This plate closes the top of a drone's body and shares the arms' bending with a plate 42 mm below. From its centre, four arm blocks lie on the diagonals, 35 mm wide, from radius 117 to 166.5 mm, each with M3 threads at radii 122, 142 and 162 mm, 14.5 mm either side. M3 standoffs stand at (±109, ±39.5), (±109, ±71.5), (±53, ±112) and (±91, ±56). Walls 1.6 mm thick stand 126 mm out on all four sides, with 24 mm tabs at ±62 mm. On each diagonal an 8 mm wide curved lever comes through; it needs radii 145 to 155 mm, to swing and to pass as the plate goes on. A 120 mm octagonal circuit board below must lift out. Two SMA aerial sockets go outside the walls, on the x axis. Each arm puts 355 N into the plate's plane. It works outdoors in dry air and on wet grass; we need 300 a year, and our router's extraction isn't rated for conductive dust.

The load lies in the plane, so a flat sheet does the job: 2 mm FR4, drilled and routed, which doesn't conduct and hardly takes up water. Six M3 screws a block give 355 / (6 × 3 × 2) = 10 MPa in the holes.

The outline is a 260 mm square with its corners cut at 167 mm, just past the blocks. That leaves only 3 mm outside the walls, so a rounded ear on each x side carries the 6.5 mm aerial hole out to 137 mm, where the nut clears the wall. The wall slots are 26 × 1.8 mm, 0.2 mm over the sheet. Lever slots of 12 × 9 mm leave 0.5 mm at each flank. The 132 mm octagonal hatch passes the board with 6 mm a side. There are also four 5 mm spare holes and a 12 × 8 mm lead slot.

The model, in FreeCAD:

```python
"""Top plate."""

import math

import FreeCAD as App
import Part
from FreeCAD import Vector

SHEET = 2  # thickness of the body plates
PANEL = 1.6  # thickness of the walls
M3_CLEAR = 3.2
ROUTER_R = 1.1
TAB, TAB_PLAY = 24, 0.2
PLATE_HALF, PLATE_CORNER = 130, 167
ARM_ANGLES = (45, 135, 225, 315)
EAR_R, EAR_TIP, EAR_BLEND, AERIAL_X, AERIAL_D = 22, 149, 14, 137, 6.5
HATCH_HALF, HATCH_CORNER = 66, 78
LEAD_SLOT_AT, LEAD_SLOT, SPARE_HOLE_R, SPARE_HOLE_D = (-18, -101), (12, 8), 115, 5
WALL_AT = 126
WALL_TABS = (-62, 62)
END_STANDOFF = (53, 112)
DECK_SCREW = (91, 56)
PIVOT_R = 174
RISE = 6.5
BLOCK_W = 35
BLOCK_GAP = 23
CHEEK = (BLOCK_W - BLOCK_GAP) / 2
BLOCK_TOP_SCREWS = (-52, -32, -12)
BLOCK_SCREW_Y = (BLOCK_W - CHEEK) / 2
LOCK_U = -18
LOCK_W = 22.5
LOCK_X = LOCK_U * math.cos(math.radians(RISE)) - LOCK_W * math.sin(math.radians(RISE))
LEVER_W = 8
LEVER_SLOT = (-9.5, 2.5)
LEG_X = 109
LEG_Y = 55.5
SOCKET_EAR_Y = 16

ORIGIN = Vector(0, 0, 0)
Z = Vector(0, 0, 1)


def turned(x, y, angle):
    a = math.radians(angle)
    return x * math.cos(a) - y * math.sin(a), x * math.sin(a) + y * math.cos(a)


def four(x, y):
    return [(x, y), (-x, y), (-x, -y), (x, -y)]


def joint_holes(rows):
    return [turned(PIVOT_R + x, s * BLOCK_SCREW_Y, a) for a in ARM_ANGLES for x in rows for s in (-1, 1)]


LEG_HOLES = four(LEG_X, LEG_Y - SOCKET_EAR_Y) + four(LEG_X, LEG_Y + SOCKET_EAR_Y)
STANDOFFS = LEG_HOLES + four(*END_STANDOFF) + four(*DECK_SCREW)
TAB_SLOT = (TAB + PANEL + 2 * TAB_PLAY, PANEL + TAB_PLAY)


def upright_edges(shape):
    return [e for e in shape.Edges if e.BoundBox.ZLength > SHEET / 2]


def disc(x, y, radius):
    return Part.makeCylinder(radius, SHEET, Vector(x, y, 0))


def slot(length, width):
    """A slot along x with round ends, centred on the origin."""
    r = width / 2
    x = length / 2 - r
    wire = Part.Wire([
        Part.LineSegment(Vector(-x, -r, 0), Vector(x, -r, 0)).toShape(),
        Part.Arc(Vector(x, -r, 0), Vector(x + r, 0, 0), Vector(x, r, 0)).toShape(),
        Part.LineSegment(Vector(x, r, 0), Vector(-x, r, 0)).toShape(),
        Part.Arc(Vector(-x, r, 0), Vector(-x - r, 0, 0), Vector(-x, -r, 0)).toShape(),
    ])
    return Part.Face(wire).extrude(Vector(0, 0, SHEET))


def octagon(half, corner, radius):
    """A square whose corners are cut off at the distance `corner` from its centre."""
    c = corner * math.sqrt(2) - half
    points = [(half, -c), (half, c), (c, half), (-c, half), (-half, c), (-half, -c), (-c, -half), (c, -half)]
    wire = Part.makePolygon([Vector(x, y, 0) for x, y in points + points[:1]])
    solid = Part.Face(wire).extrude(Vector(0, 0, SHEET))
    return solid.makeFillet(radius, upright_edges(solid))


def body_plate(rows):
    """What the two body plates share: outline, wall slots, joint and standoff holes."""
    cuts = []
    for angle in (0, 90, 180, 270):
        for y in WALL_TABS:
            tab_slot = slot(*TAB_SLOT).rotated(ORIGIN, Z, 90).translated(Vector(WALL_AT, y, 0))
            cuts.append(tab_slot.rotated(ORIGIN, Z, angle))
    cuts += [disc(x, y, M3_CLEAR / 2) for x, y in joint_holes(rows) + STANDOFFS]
    return octagon(PLATE_HALF, PLATE_CORNER, 1).cut(cuts)


plate = body_plate(BLOCK_TOP_SCREWS)

ear = disc(-(EAR_TIP - EAR_R), 0, EAR_R)
plate = plate.fuse([ear, ear.rotated(ORIGIN, Z, 180)]).removeSplitter()
plate = plate.makeFillet(EAR_BLEND, [
    e for e in upright_edges(plate)
    if abs(abs(e.CenterOfMass.x) - PLATE_HALF) < 0.01 and abs(e.CenterOfMass.y) < EAR_R
])

cuts = [disc(x, 0, AERIAL_D / 2) for x in (AERIAL_X, -AERIAL_X)]  # SMA bulkhead sockets
cuts.append(octagon(HATCH_HALF, HATCH_CORNER, 8))

lever_slot = Part.makeBox(
    LEVER_SLOT[1] - LEVER_SLOT[0], LEVER_W + 1, SHEET,
    Vector(PIVOT_R + LOCK_X + LEVER_SLOT[0], -(LEVER_W + 1) / 2, 0),
)
lever_slot = lever_slot.makeFillet(ROUTER_R, upright_edges(lever_slot))
for angle in ARM_ANGLES:
    cuts.append(lever_slot.rotated(ORIGIN, Z, angle))
    cuts.append(disc(*turned(SPARE_HOLE_R, 0, angle), SPARE_HOLE_D / 2))

cuts.append(slot(*LEAD_SLOT).translated(Vector(*LEAD_SLOT_AT, 0)))

result = plate.cut(cuts)
Part.show(result)
```
